Yearly need: 10,000 pins for the rig release of a bait boat. The pin holds a loop of line and slides forward 5 mm to let it go.

All positions are in mm aft of the transom's outer face, with the pin ready. A moulded link pulls the pin; it has an M3 insert 5 long, its mouth at -4, in a hole 7.5 deep. An O-ring, 4 x 2, seals the pin in a 7.5 bore between -2.5 and 0. Forward of it, from -4 to -2.5, the pin passes a 5.2 hole in a steel bracket. A housing guides it in 4.3 holes at 0 to 3.3, 19.8 to 22 and 25 to 27.5. The loop hangs between 22 and 25 and must be free after the stroke.

A thumb tab 4 thick snaps across the pin at 13 to 17; its jaws are 2.54 apart and must not turn on the pin. The line pulls 2 N sideways, the solenoid 9.7 N along the pin at the start of the stroke, and more as it closes. It is wet and gritty outside, dry inside.

Sealing, guiding and releasing all act on one diameter, so this is a turned 4 mm pin. Type 303 stainless steel resists fresh water and machines cleanly.

- The tip is at 26.6, which puts it 1.6 mm into the last guide. After 5 mm of stroke it is at 21.6, 0.4 mm clear of the loop's gap.
- A 0.6 mm chamfer leads the tip back through the loop and into the guide.
- The foot is 6.5 mm long, an M3 thread ending in a relief 2.3 mm in diameter, so the shoulder seats squarely on the insert. There 9.7 N gives 9.7 / 4.15 = 2.3 MPa; even ten times that pull would give 23 MPa, about a tenth of the steel's yield.
- Two flats, 2.5 mm apart and 4.2 mm long, are milled for the tab. They also take a spanner when the pin is screwed in.
- The flats stay between 7.9 and 17.1 through the stroke, so they never reach the O-ring or a guide.
- The pin is screwed into the link first, then the greased O-ring is slid over its chamfered tip and pressed into the bore, and then the housing goes on. A replacement pin is fitted in the same order, with the deck off the hull and on its back, since the housing's screws also hold the bracket and its solenoid. With the O-ring already in its bore, which squeezes it to 7.5 - 2 x 2 = 3.5 mm inside, the pin's sharp 4 mm shoulder would turn through it and could cut it. A lead-in down to 3.4 mm would leave the shoulder a seat only (3.4 - 3) / 2 = 0.2 mm wide, which the insert's countersunk mouth can swallow. The flats' edges are deburred, since the O-ring passes over them.

The model, in CadQuery:

```python
"""Hook pin. It lies along z, which points aft, with its foot's end at z = 0; with the pin ready, the transom's outer face is at z = 10.5."""

import cadquery as cq

WALL = 2.5
RELIEF_D = 2.3
RELIEF_W = 1.1
HOOK_PIN_D = 4
HOOK_PIN_TIP = 26.6
HOOK_THREAD_L = 6.5
HOOK_FLATS = 2.5
HOOK_FLAT_L = 4.2
TAB_Y = 13
TAB_T = 4
SHEET_T = 1.5
SHOULDER_Y = -WALL - SHEET_T

HOOK_PIN_L = HOOK_PIN_TIP - SHOULDER_Y + HOOK_THREAD_L
HOOK_FLAT_AT = HOOK_PIN_L - HOOK_PIN_TIP + TAB_Y - (HOOK_FLAT_L - TAB_T) / 2

r = HOOK_PIN_D / 2
pin = (
    cq.Workplane("XZ")
    .polyline([(0, 0), (1.1, 0), (1.5, 0.4), (1.5, HOOK_THREAD_L - RELIEF_W), (RELIEF_D / 2, HOOK_THREAD_L - RELIEF_W), (RELIEF_D / 2, HOOK_THREAD_L),
               (r, HOOK_THREAD_L), (r, HOOK_PIN_L - 0.6), (r - 0.6, HOOK_PIN_L), (0, HOOK_PIN_L)])
    .close()
    .revolve(360, (0, 0), (0, 1))  # M3 at its foot; screwed in before the O-ring is fitted, since the shoulder is sharp
)
flats = (
    cq.Workplane("XY", origin=(0, 0, HOOK_FLAT_AT))
    .rarray(HOOK_FLATS + HOOK_PIN_D, 1, 2, 1)
    .rect(HOOK_PIN_D, HOOK_PIN_D)
    .extrude(HOOK_FLAT_L)
)
pin = pin.cut(flats)  # for a spanner, and then the tab; edges deburred, since the O-ring passes over them

result = pin
```
